- Holds one motor under the arm of a 32 g quadcopter and serves as a landing foot.
- Datum: the motor axis at floor level, z up, x outward along the arm.
- Motor: can 6.00 × 15, rear face at z 1.8, inserted from above with its leads and a 4.25 × 3.2 plug already on. The leads leave toward −x.
- Arm: flat underside at z 12.4, with holes for M1.2 × 4 screws at x ±6.1; 3.2 of each screw belongs in the arm. Above z 12.4 the arm surrounds the can.
- The propeller is pressed on the shaft from above with the foot on a bench; the motor's rear cap needs backing.
- Landing blow: 16 N upward at the foot.
- Four per craft, 400 a year. A motor must be replaceable.

The can needs a firm grip, yet its plug has to pass through the piece. I make an open cage in PETG, filament printed flange down; the foot's floor bridges from leg to leg.

The top 3.6 mm is reamed to 5.97 mm, a 0.03 mm press on the can: 0.5% strain, gentle on a 1 mm wall. Below it, four legs 2.2 mm wide leave windows. The one toward the arm is the widest and runs out through the foot as a 3.8 mm slot, so the 3.2 mm thick plug goes through. The rest of the floor still backs about 9 mm² of the cap on three sides.

The legs have about 8.4 mm² of section together, so 16 N straight up is only 1.9 MPa. A sideways skid bends them and is still to be tried. The two ears are 0.8 mm thick, which leaves 3.2 mm of each screw for the arm.

The model, in CadQuery:

```python
"""Motor holder."""

import cadquery as cq

CLEAR_D = 1.4
BOSS_D = 3.4
UNDER_HEAD = 0.8  # what each screw clamps; 3.2 of it, 2.7 diameters, stand in the arm
LEAD_IN = 0.3
BASE_Z = 12.4
HOLDER_SCREW_R = 6.1
CAN_D = 6
CAN_L = 15
CAN_Z = 16.8
FLANGE_T, FLANGE_R, CAGE_R, GRIP_L = 1.4, 4.4, 4, 3.6
HOLDER_BORE = 5.97  # reamed: a press on the can, which the foot below and the arm above also capture
CAGE_LEG_W, CAGE_LEGS = 2.2, (45, 120, 240, 315)  # bearings from the outward end of the arm
FOOT_H, PLUG_WAY, WAY_END = CAN_Z - CAN_L, 3.8, 1.2  # the foot, and the way out for the motor's plug and leads, which ends this far past the axis

holder = (
    cq.Workplane("XZ")
    .polyline([(0, 0), (CAGE_R - 1, 0), (CAGE_R, FOOT_H - 0.4), (CAGE_R, BASE_Z - FLANGE_T - 0.4),
               (FLANGE_R, BASE_Z - FLANGE_T), (FLANGE_R, BASE_Z), (0, BASE_Z)])
    .close()
    .revolve(360, (0, 0, 0), (0, 1, 0))
)
holder = holder.union(
    cq.Workplane("XY", origin=(0, 0, BASE_Z))
    .slot2D(2 * HOLDER_SCREW_R + BOSS_D, BOSS_D)
    .extrude(-UNDER_HEAD)
)

# grips the can under the flange; the foot's flat floor backs its rear cap
free = CAN_D / 2 + 0.05
bore = (
    cq.Workplane("XZ")
    .polyline([(0, FOOT_H), (free, FOOT_H), (free, BASE_Z - GRIP_L), (HOLDER_BORE / 2, BASE_Z - GRIP_L),
               (HOLDER_BORE / 2, BASE_Z - LEAD_IN), (HOLDER_BORE / 2 + LEAD_IN, BASE_Z), (0, BASE_Z)])
    .close()
    .revolve(360, (0, 0, 0), (0, 1, 0))
)
holder = holder.cut(bore)

# four windows leave four legs
window_h = BASE_Z - GRIP_L - FOOT_H
windows = cq.Workplane("XY", origin=(0, 0, FOOT_H)).circle(FLANGE_R).extrude(window_h)
leg = cq.Workplane("XY", origin=(0, 0, FOOT_H)).box(
    2 * FLANGE_R, CAGE_LEG_W, window_h, centered=(False, True, False)
)
for bearing in CAGE_LEGS:
    windows = windows.cut(leg.rotate((0, 0, 0), (0, 0, 1), bearing))
holder = holder.cut(windows)

# the window toward the arm runs out through the foot: the crimped plug, 4.25 x 3.2, leaves here
way = cq.Workplane("XY", origin=(-FLANGE_R, 0, 0)).box(
    FLANGE_R + WAY_END, PLUG_WAY, FOOT_H, centered=(False, True, False)
)
holder = holder.cut(way)

holder = (
    holder.faces(">Z")
    .workplane(origin=(0, 0, BASE_Z))
    .pushPoints([(HOLDER_SCREW_R, 0), (-HOLDER_SCREW_R, 0)])
    .hole(CLEAR_D, FLANGE_T)
)

result = holder
```
